Water and grit must be kept out of the top of a sweeper's steering bearing housing, and we need 200 covers a year to do it. Measured from the housing's top face: the housing is 90 in outside diameter, bolt heads stand round it up to 16 below, a locknut of 52 diameter rises 6 above, and a steel plate closes the space at 35 above. A 32 diameter stem comes up through the middle and turns ±70° inside a standard 32 × 47 × 7 lip seal, which this part holds concentric with the housing. It carries no other load, but must stay put in vibration and come off for bearing adjustment.

Concentricity decides the shape: the seal's seat and the fit on the housing belong in one turned piece. I use 6061-T6, which needs no coating on its fits.

A skirt 10 deep slips over the housing. Its bore is 89.92 on a 90 diameter, so it presses on and holds without screws, and it ends 6 above the bolt heads. Inside is a chamber 80 across and 14 high, which clears the locknut by about 8 above and 14 all round.

Over the chamber a 4 mm roof carries a neck of 58 diameter. The 47 seat is 7 deep and opens upward, so the seal can be changed from above. It rests on a shoulder with a 36 opening, 2 clear of the stem all round.

The whole cap is 36 high and stands 26 above the housing's top face, 9 short of the plate. It is bored from both ends, the chamber from below and the seal's seat from above.

The part in FreeCAD (millimetres):

```python
"""Steering cap."""

import FreeCAD as App
import Part
from FreeCAD import Vector

STEM_CAP_H = 26


def spin(points):
    """Revolves a half section (radius, height) about z."""
    corners = [Vector(r, 0, z) for r, z in points]
    face = Part.Face(Part.makePolygon(corners + corners[:1]))
    return face.revolve(Vector(0, 0, 0), Vector(0, 0, 1), 360)


def make_steering_cap():
    """Origin on the housing's top face, over which it is pressed; it carries the upper lip seal."""
    top = STEM_CAP_H
    return spin([(45.6, -10), (49, -10), (49, 16), (47, 18), (29, 18), (29, top - 1), (28, top), (24, top), (23.5, top - 0.5), (23.5, top - 7), (18, top - 7), (18, 14),
                 (40, 14), (40, 0), (44.96, 0), (44.96, -9.4)])


result = make_steering_cap()
Part.show(result)
```
